Background: a battery pack holds 24 sticks of cells between two end plates. Four stays hold the plates apart and together.

Requirements, seen along the pack from its centre:
- Inner faces of the plates: 238 mm apart.
- Stay places: 49.7 mm to each side and 46.4 mm down; 65.4 mm to each side and 18.7 mm up.
- The plates have 4.5 mm holes there, for M4 × 20 screws from outside. Each plate is 10 mm thick; one also carries a 1.6 mm circuit board under the screw heads.
- The cells leave a free circle 11 mm across round each place.
- The cells weigh 8.4 kg. All of it may rest on one plate when the vehicle stands on end.
- The pack is opened for each change of cells.
- Dry air; 160 a year.

With the pack on end, 8.4 kg pulls with 82 N, or about 21 N for each stay. Strength does not decide the size; the thread and the gap to the cells do.

An 8 mm bar leaves 2 mm of metal round an M4 thread and 1.5 mm of air inside the free circle. I turn it from 6061-T6, which is light and takes a thread that is opened now and then.

The length is 238 mm between square faces, since these set the plates parallel and so the squeeze on the cells. Both ends are the same: M4, 12 mm deep, with the core hole a little deeper for the tap. A screw enters 10 mm at the plain plate and 8.4 mm under the board, so it never reaches the bottom. The stay has no right or wrong way round.

The model, in build123d:

```python
"""Long stay."""

from build123d import *

PITCH = {3: 0.5, 4: 0.7, 5: 0.8, 6: 1, 8: 1.25, 10: 1.5, 12: 1.75}
EDGE = 0.5                                  # lead-in on turned edges
CELL_L = 50
STICK_CELLS = 5
POCKET = 8
PAD_T = 4
PACK_T = 10
PACK_L = STICK_CELLS * CELL_L + PAD_T + 2 * (PACK_T - POCKET)
STAY_D, LONG_STAY = 8, PACK_L - 2 * PACK_T
UNDER = (Align.CENTER, Align.CENTER, Align.MAX)


def outline(points, plane=Plane.XY):
    return plane * Face(Wire.make_polygon([Vector(*p) for p in points]))


def stepped(outside, inside=(), edge=EDGE, sunk=0, radii=()):
    """Half section of a turned piece about Z, from rows (diameter, z at its end).

    Every outer corner gets a lead-in, but for those of holes up to the diameter sunk that open in the floor of a bore.
    The corners in radii, as (diameter, z, radius), are rounded instead.
    """
    def corners(rows):
        starts = [0] + [end for _, end in rows]
        return [Vector(d / 2, z) for (d, end), start in zip(rows, starts) for z in (start, end)]

    points = corners(outside) + corners(inside or [(0, outside[-1][1])])[::-1]
    broken, round_ones = [], [Vector(d / 2, z) for d, z, _ in radii]
    for before, at, after in zip(points[-1:] + points, points, points[1:] + points[:1]):
        come, go = at - before, after - at
        size = min(edge, 0.4 * come.length, 0.4 * go.length)
        convex = at.X > (sunk / 2 if 0 < at.Y < outside[-1][1] else 0) and come.cross(go).Z > 0 and size >= 0.3 and at not in round_ones
        broken += [at - come.normalized() * size, at + go.normalized() * size] if convex else [at]
    return rounded(outline([tuple(p) for p in broken], Plane.XZ), radii)


def rounded(section, radii):
    """A half section with a radius at each of its corners (diameter, z, radius)."""
    for d, z, radius in radii:
        section = section.fillet_2d(radius, [section.vertices().sort_by_distance((d / 2, 0, z))[0]])
    return section


def drilled(d, depth):
    """A hole down from the places in force."""
    Cylinder(d / 2, depth, align=UNDER, mode=Mode.SUBTRACT)


def tapped(d, depth, pitch=None):
    """A blind thread, with two pitches of core hole beneath it."""
    pitch = pitch or PITCH[d]
    drilled(d, depth)
    drilled(round(d - pitch + 0.01, 1), depth + 2 * pitch)


def top(z, points=((0, 0),)):
    """Places on a face that looks toward +Z."""
    return Locations(*[Pos(x, y, z) for x, y in points])


def bottom(z, points=((0, 0),)):
    """Places on a face that looks toward -Z."""
    return Locations(*[Pos(x, y, z) * Rot(180, 0, 0) for x, y in points])


length = LONG_STAY

with BuildPart() as stay:
    revolve(stepped([(STAY_D, length)]), Axis.Z)
    for end in (top(length), bottom(0)):
        with end:
            tapped(4, 12)

result = stay.part
```
